We need 1,600 a year of a soft guard for the motor end of a quadcopter's arm, to take knocks on its horn and serve as a landing foot for 0.85 kg on four arms. The arm is 5 mm thick and 22 mm wide round the motor; from the motor's axis, x outward, its horn reaches 20 mm out on the −y side, and it offers a through hole with corners (−14.8, 0) and (−8.6, ±3.4) and a pocket, 4 mm deep from below, with corners (7.2, −10.1), (9.9, −11.4), (16.2, −11.4) and (10.8, −5.8). The 28 mm motor must sit on bare metal on top, its M3 screws have 5.7 mm heads that bear on the arm's underside on a 16 mm circle at 45 degrees to x, and other screw heads on the frame hang 3.15 mm below that underside.

A part that takes knocks and landings should give, so this is TPU, injection-moulded with 0.6 degrees of draft on its rim. Two plugs, 2.8 mm high and 0.2 mm oversize on each side, press into the arm's hole and pocket and hold the guard without screws.

Under the arm lie a 2 mm sole and a 1.8 mm foot. Together they reach 3.8 mm down, which keeps the frame's lowest screw heads 0.65 mm off flat ground. Holes of 6.4 mm let the motor screws' heads through to the metal, so no soft material is clamped under them.

The rim wraps only the horn side, where the knocks land, and is 2 mm thick at its base. It stands 0.6 mm above the arm, but within a 29 mm circle it drops 0.1 mm below the motor's seat. The thick sole under the horn's plug is cored from below.

The part in CadQuery (millimetres):

```python
"""Arm guard. Wraps the horn and soles the pad, which lies on z = 0. Two plugs hold it on. The heads of the owner's M3 x 8 motor screws
pass through it and bear on the arm, and its foot keeps them off the ground."""

import math
import cadquery as cq

ARM_T = 5
SOLE_T, FOOT_T = 2, 1.8
ARM_Z = SOLE_T + FOOT_T
HEAD_ROOM_D = 6.4  # ISO 7380 M3 head
SQUEEZE = 0.2  # on each side of a soft plug
LEAD_IN = 0.4
DRAFT = 0.6  # the TPU pieces are moulded
ARM_W = 10
HORN_POCKET = [(7.2, -10.1, 1.05), (9.9, -11.4, 2), (16.2, -11.4, 1.05), (10.8, -5.8, 1.05)]
MOTOR_PCD = 16
MOTOR_RELIEF_D = 7
PAD_NECK = -13.2
PAD_HORN = [(1, -8.3, 14), (9.5, -12.6, 3), (16.3, -12.6, 1.2), (16.3, -9.7, 2), (8.5, -1.7, 3)]
PAD_LOBES = [(8.5, 2.3, 3), (12.2, 6, 1.5), (7.8, 11.3, 1.5), (0, 8.2, 14), (-7.6, 11.3, 1.5)]
PAD = [(PAD_NECK, -ARM_W / 2, 8), (-7.6, -11.3, 1.5), *PAD_HORN, *PAD_LOBES, (PAD_NECK, ARM_W / 2, 8)]
PAD_TRIANGLE = [(-14.8, 0, 0.8), (-8.6, -3.4, 0.8), (-8.6, 3.4, 0.8)]
GUARD_WALL, GUARD_PROUD, GUARD_PEG_H, GUARD_EDGE = 2, 0.6, 2.8, 0.8
MOTOR_ROOM_D, MOTOR_GAP, RIM_RAMP = 29, 0.1, 1.5  # under a motor of 28 mm the rim stays below the seat
GUARD_RIM_ZONE = [(0, -5, 0), (0, -20, 0), (24, -20, 0), (24, -0.5, 0), (11.5, 0.7, 0), (8, -2.5, 0)]
GUARD_HEEL = -15
GUARD_FOOT = [(-14, -4.2, 2), (0, -9, 6), (9.5, -12.6, 3), (16, -12.6, 2), (16, -9, 1), (7.8, -1.7, 3), (7.8, 6.4, 2), (0, 9, 6), (-14, 4.2, 2)]


def profile(corners, z=0):
    """A closed outline at height z with straight sides between the corners (x, y, radius)."""
    points, ends = [cq.Vector(x, y, 0) for x, y, _ in corners], []
    for k, (*_, radius) in enumerate(corners):
        here = points[k]
        back, on = (points[k - 1] - here).normalized(), (points[(k + 1) % len(points)] - here).normalized()
        half = back.getAngle(on) / 2
        reach = radius / math.tan(half)
        crown = here + (back + on).normalized() * (radius / math.sin(half) - radius) if radius else None
        ends.append((here + back * reach, crown, here + on * reach))
    outline = cq.Workplane("XY", origin=(0, 0, z))
    for k, (start, crown, end) in enumerate(ends):
        assert (start - ends[k - 1][2]).dot(points[k] - points[k - 1]) > 0, f"no room for the radius at {corners[k]}"
        outline = outline.lineTo(start.x, start.y) if k else outline.moveTo(start.x, start.y)
        if crown is not None:
            outline = outline.threePointArc((crown.x, crown.y), (end.x, end.y))
    return outline.close()


pad = PAD + [(2 * PAD_NECK, ARM_W / 2, 1), (2 * PAD_NECK, -ARM_W / 2, 1)]

part = (
    profile(pad, -SOLE_T)
    .offset2D(GUARD_WALL)
    .extrude(SOLE_T + ARM_T + GUARD_PROUD, taper=DRAFT)
    .faces(">Z")
    .edges()
    .fillet(GUARD_EDGE)
    .intersect(profile(GUARD_RIM_ZONE, -SOLE_T).extrude(2 * ARM_T, taper=DRAFT))
    .cut(profile(pad).extrude(2 * ARM_T, taper=-DRAFT))
)
motor_room = cq.Solid.makeCone(
    MOTOR_ROOM_D / 2,
    MOTOR_ROOM_D / 2 + RIM_RAMP,
    GUARD_PROUD + 2 * MOTOR_GAP,
    pnt=cq.Vector(0, 0, ARM_T - MOTOR_GAP),
)
part = part.cut(cq.Workplane(obj=motor_room))

neck = cq.Workplane("XY", origin=(GUARD_HEEL + 2 * PAD_NECK, 0, 0)).box(
    -2 * PAD_NECK, 2 * ARM_W, 4 * SOLE_T, centered=(False, True, True)
)
part = part.union(profile(pad).extrude(-SOLE_T).cut(neck))

for outline in (PAD_TRIANGLE, HORN_POCKET):
    plug = profile(outline).offset2D(SQUEEZE).extrude(GUARD_PEG_H).faces(">Z").edges().chamfer(LEAD_IN)
    part = part.union(plug)

part = part.union(profile(GUARD_FOOT, -SOLE_T).extrude(-FOOT_T))

motor_holes = (
    cq.Workplane("XY")
    .circle(MOTOR_RELIEF_D / 2)
    .polarArray(MOTOR_PCD / 2, 45, 360, 4)
    .circle(HEAD_ROOM_D / 2)
    .extrude(-ARM_Z)
)
part = part.cut(motor_holes)
part = part.cut(profile(HORN_POCKET, -ARM_Z).extrude(GUARD_PEG_H))  # cored from below

result = part
```
